This is the moving half of a drone arm's folding joint, 12,000 a year, used in spray and mud. Take x outward on the arm's axis and y to its left. A 40 mm carbon tube starts at x = 13.5 mm. The 6 mm upright pivot is at (0, -29), between ears 40.8 mm apart with a 1.6 mm washer at each; the ears' front is at x = 10. The fixed half's tongue, half of a 47 mm round with a 40.2 mm bore, lies round the tube's left side up to its end face at x = 38. A nut with a 50 x 5 mm thread pulls on the tongue; its inside cone, narrowing from 47 to 43.2 mm between x = 56 and 62, presses this part inward. The rotor lifts 180 N at x = 376. Folding clockwise ends at 137 degrees, on stops 7.5 mm from the pivot's axis. Motor leads need a 30 mm way.

At the tongue's end the rotor's moment is 180 N x 338 mm = 61 N m. The part meets that face squarely: it is a half shell beside the tongue and closes to a full ring beyond it. The ring's end is a cone, so the nut drives it home.

PA6-GF30 is stiff, and moulding forms the shell, knuckle and thread together. The tube's seat is then bored to 40.15 mm for an even bond line, leaving a 3.4 mm wall. Holes for two 3 mm pins back up the bond.

The thread is 0.4 mm thinner at its crest than the tongue's, so it guides the nut but doesn't share its pull.

The knuckle is 37.6 mm high, which fits between the washers. A solid block would sink in moulding, so it is five fins on a hub and web. A flat heel, 7.5 mm from the pivot, meets the stops. The way for the leads is 36 mm.

The part in CadQuery (millimetres):

```python
"""Outer hinge."""

import math
import cadquery as cq

DRAFT = 1.0
ARM_BORE = 40.15  # with the carbon tube's bond line
CABLE_WAY = 32.0
PIVOT_Y, PIVOT_BORE = -29.0, 6.1
BARREL_R = 23.5
FLANGE_FRONT = 10.0
EAR_GAP = 20.4
KNUCKLE_R, KNUCKLE_Z, FIN, FIN_PITCH, HEEL = 7.5, EAR_GAP - 1.6, 4.0, 8.7, 6.0
TONGUE_END, SPLIT_GAP = 38.0, 0.3  # the nut draws the outer half onto the tongue's end: this face and the tongue's thread carry the rotor's moment
PITCH = 5.0
CREST_R = 25.0
CREST_W = 1.2
THREAD_FLAT = 23.2
THREAD_START, THREAD_TURNS = 13.5, 6
GUIDE_W = CREST_W - 0.4  # the outer half's thread is thinner, so that the nut pulls on the tongue alone
SHELL_START, TUBE_START = 10.6, 13.5
TUBE_PIN_X = 43.5
TUBE_PIN_D = 3.0
TUBE_PIN_HEAD = 5.2
TUBE_PIN_SINK = 0.2
CONE_START, CONE_END, CONE_R = 56.0, 62.0, 21.6
RELIEF = (46.5, 54.5)
SIDES = (1, -1)


def lean(depth, angle=DRAFT):
    return abs(depth) * math.tan(math.radians(angle))


def prism(points, reach=30):
    """A polygon in plan, extruded up and down."""
    return cq.Workplane("XY").polyline(points).close().extrude(reach, both=True)


def upright(x, y, d):
    """A long round along Z."""
    return cq.Workplane("XY").center(x, y).circle(d / 2).extrude(30, both=True)


def thread_turn():
    """A turn of the lock's right-hand trapezoid thread about X, 60 degrees between the flanks; it starts at +z."""
    root_r = BARREL_R - 0.4
    root_w = GUIDE_W + 2 * lean(CREST_R - root_r, 30)
    path = cq.Wire.makeHelix(PITCH, PITCH, BARREL_R).moved(cq.Location(cq.Plane((0, 0, 0), (0, 0, 1), (1, 0, 0))))
    return (
        cq.Workplane("XZ")
        .polyline([(-root_w / 2, root_r), (root_w / 2, root_r), (GUIDE_W / 2, CREST_R), (-GUIDE_W / 2, CREST_R)])
        .close()
        .sweep(path, isFrenet=True)
    )


def half_thread(side, start, end, turns):
    """The thread on one side of the split."""
    zone = cq.Workplane("XY").box(end - start, 30 - SPLIT_GAP, 60).translate(((start + end) / 2, side * (30 + SPLIT_GAP) / 2, 0))
    turn = thread_turn()
    return [turn.translate((THREAD_START + k * PITCH, 0, 0)).intersect(zone) for k in turns]


def knuckle_slots():
    hub = upright(0, PIVOT_Y, PIVOT_BORE + 6)
    web = prism([(0, PIVOT_Y - 1.5), (FLANGE_FRONT + 1, PIVOT_Y - 1.5), (FLANGE_FRONT + 1, PIVOT_Y + 1.5), (0, PIVOT_Y + 1.5)])
    back = prism([(HEEL + 0.5, PIVOT_Y), (21, PIVOT_Y), (21, 0), (HEEL + 1.2, 0)])
    half = (FIN_PITCH - FIN) / 2
    slots = []
    for k in (-1.5, -0.5, 0.5, 1.5):
        z = k * FIN_PITCH
        # Narrowest at the pivot, widening both ways
        gap = (
            cq.Workplane("YZ")
            .polyline([
                (PIVOT_Y + 25, z - half - lean(25)),
                (PIVOT_Y + 25, z + half + lean(25)),
                (PIVOT_Y, z + half),
                (PIVOT_Y - 12, z + half + lean(12)),
                (PIVOT_Y - 12, z - half - lean(12)),
                (PIVOT_Y, z - half),
            ])
            .close()
            .extrude(20, both=True)
        )
        slots.append(gap.cut(hub).cut(web).cut(back))
    return slots


# Half shell, closing to a ring that ends in the wedge cone
hinge = (
    cq.Workplane("XZ")
    .polyline([(SHELL_START + 0.3, 0), (SHELL_START + 0.6, BARREL_R), (CONE_START, BARREL_R), (CONE_END, CONE_R), (CONE_END, 0)])
    .close()
    .revolve(360, (0, 0, 0), (1, 0, 0))
)
# The tongue's end face leans for draft
hinge = hinge.cut(prism([(0, -SPLIT_GAP), (TONGUE_END, -SPLIT_GAP), (TONGUE_END + lean(30 + SPLIT_GAP), 30), (0, 30)]))

# Knuckle: five fins on a hub and a web
knuckle = (
    cq.Workplane("XY", origin=(0, 0, -KNUCKLE_Z))
    .moveTo(0, PIVOT_Y + KNUCKLE_R)
    .threePointArc((-KNUCKLE_R, PIVOT_Y), (0, PIVOT_Y - KNUCKLE_R))
    .lineTo(HEEL, PIVOT_Y - KNUCKLE_R)
    .lineTo(FLANGE_FRONT - 0.4, PIVOT_Y - 3)
    .lineTo(FLANGE_FRONT - 0.2, -BARREL_R + 0.6)
    .lineTo(TUBE_START - 1, -BARREL_R + 0.7)
    .lineTo(TUBE_START - 1, -8)
    .lineTo(FLANGE_FRONT, -8)
    .close()
    .extrude(2 * KNUCKLE_Z)
)
for slot in knuckle_slots():
    knuckle = knuckle.cut(slot)
barrel = cq.Workplane("YZ").circle(BARREL_R - 0.2).extrude(30)
knuckle = knuckle.cut(prism([(FLANGE_FRONT + 0.1, -30), (20, -30), (20, 0), (FLANGE_FRONT + 0.1, 0)]).cut(barrel))
hinge = hinge.union(knuckle)

threads = half_thread(-1, SHELL_START + 1, RELIEF[0], range(THREAD_TURNS + 1))
threads += half_thread(1, TONGUE_END + 2, RELIEF[0], range(THREAD_TURNS - 1, THREAD_TURNS + 1))
for part in threads:
    hinge = hinge.union(part)

# The outer half's thread only guides; it is flattened at top and bottom, where the mould parts and the pins go in
for s in SIDES:
    roof = (
        cq.Workplane("YZ", origin=(FLANGE_FRONT + 0.2, 0, 0))
        .polyline([(-14, s * (THREAD_FLAT - 0.5)), (0, s * THREAD_FLAT), (14, s * (THREAD_FLAT - 0.5)), (14, s * 27), (-14, s * 27)])
        .close()
        .extrude(RELIEF[0] + 0.5 - FLANGE_FRONT - 0.2)
    )
    hinge = hinge.cut(roof)

# Tube seat, cable way and the chamfer at the bore's mouth
hinge = (
    hinge.cut(cq.Workplane("YZ", origin=(TUBE_START, 0, 0)).circle(ARM_BORE / 2).extrude(60))
    .cut(cq.Workplane("YZ", origin=(TUBE_START + 1, 0, 0)).circle((CABLE_WAY + 4) / 2).extrude(-30))
    .cut(cq.Workplane(obj=cq.Solid.makeCone(ARM_BORE / 2 + 0.5, ARM_BORE / 2 - 0.1, 0.6, cq.Vector(CONE_END, 0, 0), cq.Vector(-1, 0, 0))))
)

sink = TUBE_PIN_HEAD + 2 * TUBE_PIN_SINK
sink_depth = (sink - TUBE_PIN_D) / 2 + 0.1
hinge = hinge.cut(upright(0, PIVOT_Y, PIVOT_BORE)).cut(upright(TUBE_PIN_X, 0, TUBE_PIN_D))
for s in SIDES:
    head = cq.Solid.makeCone(sink / 2, sink / 2 - sink_depth, sink_depth, cq.Vector(TUBE_PIN_X, 0, s * THREAD_FLAT), cq.Vector(0, 0, -s))
    hinge = hinge.cut(cq.Workplane(obj=head))

result = hinge
```
